This piece closes the outer end of a drone's right wing. It also holds the compass and the end plate, and ties the plastic skins to the carbon spar.

Datum: x from the centreline, y aft, z up from the chord line. The 0.9 mm ABS skins end at x 1488; the end plate's face lies at x 1498. Section there: NACA 3412, y -82 to 159.

- Spar: 20 mm tube at (8, 7.2), ending at x 1492.
- End plate: two M3 screws, at (-38, 5) and (82, 5.6).
- Compass: 20 x 12 mm, 8 deep, at (-19, 6.3), put in from outside, lead leaving inboard.
- Aileron: hinge rod of 3 mm at (77, 5.9), drawn out through the tip. The wing's rear web stands 14.7 mm ahead of it, with the aileron behind.

Between assembly and -20 °C the skins shrink and the spar doesn't: up to 3 kN between them. Rain, up to 55 °C. We build 150 a year.

The 3 kN between skins and spar decides the shape. A plug reaches 10 mm into the wing and is glued to both skins, and a 28 mm boss holds the spar. The section is about 27 mm deep inside the skins, so the boss runs into both flanges and the force has a direct path. Over 14 mm of spar the glue sees 3,000 / (π x 20 x 14) = 3.4 MPa.

Pockets, bosses and a wing section in one piece suit sintered PA12. Outside the skins a full-section block, 10 mm long, carries the wing's shape to the end plate. The front is hollowed, which leaves 1.4 mm flanges in the plug, 2.4 mm in the block and a 2 mm end wall. Behind 56% of the chord it stays solid, for the rear screw's insert and a 3.5 mm bore for the hinge rod. The end plate then covers that bore and keeps the rod in.

The compass drops into a pocket 8.5 mm deep, with a smaller window behind it for the lead. The plug stops ahead of the rear web, clear of the aileron.

The part in CadQuery (millimetres):

```python
"""Right tip cap. It is drawn as the left one and mirrored, so it lies at negative x: the brief's x 1498 is -1498 here."""

import math
import cadquery as cq

ply, laminate = 3, 2
bond = 0.1  # glue line
insert_length = {3: 5, 4: 6, 5: 8}  # heat-set inserts in holes of d + 1; their knurl, 0.4 larger, isn't drawn
span = 3000
tip_cap = 10
root, tip = 120, span / 2 - laminate - tip_cap
lead_root, lead_tip, trail_root, trail_tip = -160, -82, 189, 159
thick, camber = 0.12, 0.03
flap_from, flap_to, flap_chord, flap_nose = 742, 1483, 82, 10.2
skin = 0.9
hinge_bore = 3.25
plug_depth = 10
plate_screw_ys = (-38, 82)
spar_y, spar_d = 8, 20
tip_boss_d = 28  # it runs into both flanges of the tip cap, and so holds the skins to the spar in heat and cold
inner_rib_x = 370
rib_web = 2
rib_flange = 1.4
compass, compass_y = (8, 20, 12), -19  # in each wing tip, 0.85 m from the nearest motor or power lead
inside = skin + bond  # depth of the ribs' edges under the outer skin


def rod(a, b, d):
    return cq.Solid.makeCylinder(d / 2, (b - a).Length, a, b - a)


def bore(place, d, x0, x1):
    """A round body along x from a place."""
    return cq.Workplane("YZ", origin=(place.x + x0, place.y, place.z)).circle(d / 2).extrude(x1 - x0)


def insert_hole(place, d):
    return bore(place, d + 1, -insert_length[d] - 2.5, 0.5)


def edges_at(x):
    share = (x - root) / (tip - root)
    return lead_root + share * (lead_tip - lead_root), trail_root + share * (trail_tip - trail_root)


def foil_point(x, u, side, depth=0.0):
    """A NACA four-digit section, with a trailing edge two skins thick; u is the share of the chord, side 1 or -1 the face."""
    lead, trail = edges_at(x)
    chord = trail - lead

    def outside(u):
        half = 5 * thick * (0.2969 * math.sqrt(u) - 0.126 * u - 0.3516 * u ** 2 + 0.2843 * u ** 3 - 0.1036 * u ** 4) * chord + skin * u
        mean = camber * chord * (u * (0.8 - u) / 0.16 if u < 0.4 else (0.2 + 0.8 * u - u * u) / 0.36)
        return cq.Vector(x, lead + u * chord, mean + side * half)

    if u in (0, 1):
        return cq.Vector(x, trail, side * (skin - depth)) if u else cq.Vector(x, lead + depth, 0)
    along = (outside(u + 1e-6) - outside(u - 1e-6)).normalized()
    return outside(u) + cq.Vector(0, along.z, -along.y) * (depth * side)


def mid_point(x, y):
    lead, trail = edges_at(x)
    u = (y - lead) / (trail - lead)
    return cq.Vector(x, y, (foil_point(x, u, 1).z + foil_point(x, u, -1).z) / 2)


def foil_run(x, side, depth=0.0, upto=1.0):
    return [foil_point(x, upto * (k / 24) ** 2, side, depth) for k in range(25)]


def foil_wire(x, depth=0.0, upto=1.0):
    """A spline around the leading edge, closed by a straight line at the back."""
    points = foil_run(x, 1, depth, upto)[::-1] + foil_run(x, -1, depth, upto)[1:]
    return cq.Wire.assembleEdges([
        cq.Edge.makeSpline(points, parameters=list(range(len(points)))),
        cq.Edge.makeLine(points[-1], points[0]),
    ])


def foil_body(x0, x1, depth=0.0, upto=1.0):
    return cq.Workplane(obj=cq.Solid.makeLoft([foil_wire(x, depth, upto) for x in (x0, x1)], True))


def hinge_point(x):
    return mid_point(x, edges_at(x)[1] - flap_chord)


x1 = tip + tip_cap

# The frame of the aileron: x along its hinge from the horn's outer face, y toward the trailing edge.
start, end = hinge_point(flap_from), hinge_point(flap_to)
aft = cq.Vector(start.x, edges_at(start.x)[1], 0) - start
flap = cq.Plane(start, (end - start).normalized(), (end - start).cross(aft).normalized())
hinge_way = rod(start, start + (end - start) * 1.05, hinge_bore + 0.25)

web_y = -flap_nose - 1.5 - ply  # the front face of the rear web, in the flap's frame
behind_web = (
    cq.Workplane(flap)
    .center(-60, web_y - bond)
    .box(860, 200 - (web_y - bond), 100, centered=(False, False, True))
)

spar_from, spar_to = mid_point(inner_rib_x - 6, spar_y), mid_point(tip + 4, spar_y)
spar_way = (spar_to - spar_from).normalized()
spar_body = rod(spar_from - spar_way * bond, spar_to + spar_way * bond, spar_d + 2 * bond)


def spar_point(x):
    return spar_from + spar_way * ((x - spar_from.x) / spar_way.x)


plate_screws = [mid_point(x1, y) for y in plate_screw_ys]
compass_at = mid_point(x1, compass_y) - cq.Vector(0.5, 0, 0)


def compass_room(grow, x0, x1):
    return (
        cq.Workplane("XY", origin=(compass_at.x + x0, compass_at.y, compass_at.z))
        .box(x1 - x0, compass[1] + 2 * grow, compass[2] + 2 * grow, centered=(False, True, True))
    )


pocket = (
    foil_body(tip - plug_depth - 1, x1 - rib_web, inside + rib_flange, 0.56)
    .cut(cq.Workplane(obj=rod(spar_point(tip - 20), spar_point(x1), tip_boss_d)))
    .cut(bore(plate_screws[0], 9, -12, 0))
    .cut(compass_room(1.5, -compass[0] - 2, 0))
)

cap = (
    foil_body(tip - plug_depth, tip + 1, inside, 0.9)
    .cut(behind_web)
    .union(foil_body(tip, x1))
    .cut(pocket)
    .cut(compass_room(bond, -compass[0], 1))
    .cut(compass_room(-2, -compass[0] - 3, 0))  # under the end plate
    .cut(cq.Workplane(obj=spar_body))
    .cut(cq.Workplane(obj=hinge_way))
)
for at in plate_screws:
    cap = cap.cut(insert_hole(at, 3))

result = cap.mirror("YZ")
```
